- This piece joins the left rail of a UPS support to the rack's rear post and sets the rail's length.
- Datum: x forward from the post's front face, y outward from the rail's face that guides the UPS, z up from the front half's underside.
- Post: two M6 screws from behind at y 10.05 and z 23.275, 67.725, no loose nuts; spare threads at z 7.4, 39.15, 83.6. The 9.5 mm square hole at z 51.85 stays open for a cord tie.
- Front half: flat outer face at y 1.9, lip underside at z 86.1. Its M6 studs sit at x 166, 217, 268, z 45.5 when closed, and move 175 mm forward to a positive stop.
- Short ledge: slides on the same line; an M6 stud between two tongues 5.8 mm wide. Its rear tongue stops at x 48.
- Clamp nuts have 14.2 mm flanges.
- Load: 450 N down, 250 N sideways, over 740 mm.
- Indoors, powder coated black; 4,000 a year.

The sideways load governs here, so the piece is a channel: flanges reaching y 12 make 1.9 mm sheet some 18 times stiffer than a flat web. It is DC01, turret punched and bent on a brake, which suits 4,000 a year.

One slot, 6.4 mm wide and 400 mm long, guides all the studs and both tongues. It ends at x 446, where the foremost stud stops after 175 mm. The nuts' flanges bridge it by 3.9 mm each side. The channel is 85.7 mm high, 0.4 mm under the lip.

A joggle steps the web outward by one thickness to lie on the front half. The ear's own bend stays at y 0, which keeps the square hole 2 mm clear of it; without the joggle only 0.1 mm would be left. An 11 mm window in the bend stops that hole from pulling out of shape.

The other five holes are tapped collars with 3.3 mm of thread.

CAD program (FreeCAD, mm):

```python
"""Rear section left. Here y runs inward, so all that the brief puts outward has a negative y."""

from math import radians, sqrt, tan

import FreeCAD as App
import Part
from FreeCAD import Vector

T = 1.9  # 14 gauge
BEND_R = 1.3  # inside, as the brake's one die gives it
BEND_OUT = BEND_R + T
CORNER_R = 1
COAT = 0.07  # powder
RELIEF_W, RELIEF_DEPTH = 3, 5  # notches where the channel's flanges begin
LENGTH, HEIGHT = 565, 88
MID = 45.5  # middle of the 2U, and of the slot
LIP_W = 12  # outward, lip and channel flanges alike
RACK_U, RACK_PITCH, RACK_COLUMNS = 44.45, 15.875, 465.1
CLEAR_WIDTH = 445  # between the webs in the rack, for a chassis of 440
HOLE_OUT = (RACK_COLUMNS - CLEAR_WIDTH) / 2
SCREW_Z = [MID - RACK_U / 2, MID + RACK_U / 2]
HOLE_Z = [z + k * RACK_PITCH for z in SCREW_Z for k in (-1, 0, 1)]
RACK_HOLE = 9.5  # EIA-310 square hole of the posts
SQUARE, SQUARE_Z = RACK_HOLE + 2 * COAT, HOLE_Z[3]  # in the rear ear: leaves the post's hole open, for a cord's tie or a through bolt
REAR_HOLE_Z = [z for z in HOLE_Z if z != SQUARE_Z]
EAR_W = 18
EAR_UP = 0.9  # the ear, 88 high, starts so much above the channel's lower edge; rails stack at 2U
THREAD = 6
COLLAR_D, COLLAR_H = THREAD + T, 1.4  # extruded, with a cold-formed thread; low enough to clear the ear's punch
WINDOW_L, WINDOW_R = 11, 0.7
FRONT_L = 415
FRONT_X = LENGTH - FRONT_L
FIRST_STUD, STUD_PITCH = 16, 51
STUD_X = [FIRST_STUD + k * STUD_PITCH for k in range(3)]
SHORT_L = 102
TONGUE_W = 5.8
REAR_L, CHANNEL_X = 455, FRONT_X - SHORT_L
LIP_PLAY = 0.4  # room for two coats of powder
CHANNEL_H = HEIGHT - T - LIP_PLAY
JOGGLE_X, JOGGLE_ANGLE = 35, 17  # steps the web out by one thickness; shallow enough for the brake's die
JOGGLE_RUN = T / tan(radians(JOGGLE_ANGLE))
STROKE = 175  # for posts 565 to 740 apart
SLOT_W = 6.4  # backs the studs' heads and keeps the sections in line; the tongues keep 0.3 of play after coating
SLOT_FROM = CHANNEL_X + sqrt(SLOT_W**2 - TONGUE_W**2) / 2 - SLOT_W / 2  # stops the rear tongue
SLOT_TO = FRONT_X + STUD_X[-1] + STROKE + THREAD / 2  # stops the foremost stud

X, Y, Z = Vector(1, 0, 0), Vector(0, 1, 0), Vector(0, 0, 1)


def edges_along(shape, axis, test):
    """Picks the straight edges parallel to the axis whose middle passes the test."""
    return [
        e
        for e in shape.Edges
        if isinstance(e.Curve, Part.Line)
        and abs(e.Curve.Direction.dot(axis)) > 0.999
        and test(e.CenterOfMass)
    ]


def bends(shape, *levels):
    """Picks the tail's upright edges at the bends whose y is one of the levels."""
    return edges_along(
        shape, Z, lambda c: c.x < CHANNEL_X - 1 and any(abs(c.y - y) < 0.01 for y in levels)
    )


def web_slot(a, b, width):
    """Round-ended cutter through the web; a and b are the centres of its ends."""
    end = (b - a).normalize() * (width / 2)
    side = end.cross(Y)
    outline = [
        Part.LineSegment(a + side, b + side),
        Part.Arc(b + side, b + end, b - side),
        Part.LineSegment(b - side, a - side),
        Part.Arc(a - side, a - end, a + side),
    ]
    return Part.Face(Part.Wire([c.toShape() for c in outline])).extrude(Vector(0, -2 * T, 0))


# ear and joggle, then the slotted channel
miter = T / 2 * tan(radians(JOGGLE_ANGLE / 2))
joggle_end = JOGGLE_X + JOGGLE_RUN
profile = [
    (0, -EAR_W),
    (0, 0),
    (JOGGLE_X + miter, 0),
    (joggle_end + miter, -T),
    (CHANNEL_X, -T),
    (CHANNEL_X, -2 * T),
    (joggle_end - miter, -2 * T),
    (JOGGLE_X - miter, -T),
    (T, -T),
    (T, -EAR_W),
]
points = [Vector(x, y, EAR_UP) for x, y in profile]
tail = Part.Face(Part.makePolygon(points + points[:1])).extrude(Vector(0, 0, HEIGHT))
tail = tail.makeFillet(BEND_OUT, bends(tail, 0, -2 * T))
tail = tail.makeFillet(BEND_R, bends(tail, -T))
tail = tail.makeFillet(CORNER_R, edges_along(tail, X, lambda c: c.y < -EAR_W + 0.01))

# round-ended notches in the web's lower and upper edge
relief_x = CHANNEL_X - RELIEF_W / 2
relief_end = RELIEF_DEPTH - RELIEF_W / 2
for z_out, z_in in [
    (-RELIEF_DEPTH, relief_end),
    (CHANNEL_H + RELIEF_DEPTH, CHANNEL_H - relief_end),
]:
    tail = tail.cut(web_slot(Vector(relief_x, 0, z_out), Vector(relief_x, 0, z_in), RELIEF_W))

inside = Part.makeBox(
    REAR_L - CHANNEL_X, LIP_W - 2 * T, CHANNEL_H - 2 * T, Vector(CHANNEL_X, -LIP_W, T)
)
inside = inside.makeFillet(BEND_R, edges_along(inside, X, lambda c: c.y > -2 * T - 0.01))
channel = Part.makeBox(REAR_L - CHANNEL_X, LIP_W - T, CHANNEL_H, Vector(CHANNEL_X, -LIP_W, 0))
channel = channel.makeFillet(BEND_OUT, edges_along(channel, X, lambda c: c.y > -T - 0.01))
channel = channel.cut(inside)
channel = channel.makeFillet(CORNER_R, edges_along(channel, Z, lambda c: c.y < -LIP_W + 0.01))

slot = web_slot(
    Vector(SLOT_FROM + SLOT_W / 2, 0, MID), Vector(SLOT_TO - SLOT_W / 2, 0, MID), SLOT_W
)
rear = tail.fuse(channel).removeSplitter().cut(slot)

# threaded collars in the ear
for z in REAR_HOLE_Z:
    rear = rear.fuse(Part.makeCylinder(COLLAR_D / 2, COLLAR_H, Vector(T, -HOLE_OUT, z), X))
    rear = rear.cut(Part.makeCylinder(THREAD / 2, T + COLLAR_H, Vector(0, -HOLE_OUT, z), X))

# square hole, and the window in the bend beside it
rear = rear.cut(
    Part.makeBox(T, SQUARE, SQUARE, Vector(0, -HOLE_OUT - SQUARE / 2, SQUARE_Z - SQUARE / 2))
)
rear = rear.cut(
    Part.makeBox(BEND_OUT, BEND_OUT, WINDOW_L, Vector(0, -BEND_OUT, SQUARE_Z - WINDOW_L / 2))
)
rear = rear.removeSplitter()
window_corners = [
    e
    for e in rear.Edges
    if isinstance(e.Curve, Part.Line)
    and e.Length < WINDOW_L / 2
    and abs(abs(e.CenterOfMass.z - SQUARE_Z) - WINDOW_L / 2) < 0.01
]
rear = rear.makeFillet(WINDOW_R, window_corners)

result = rear
Part.show(result)
```
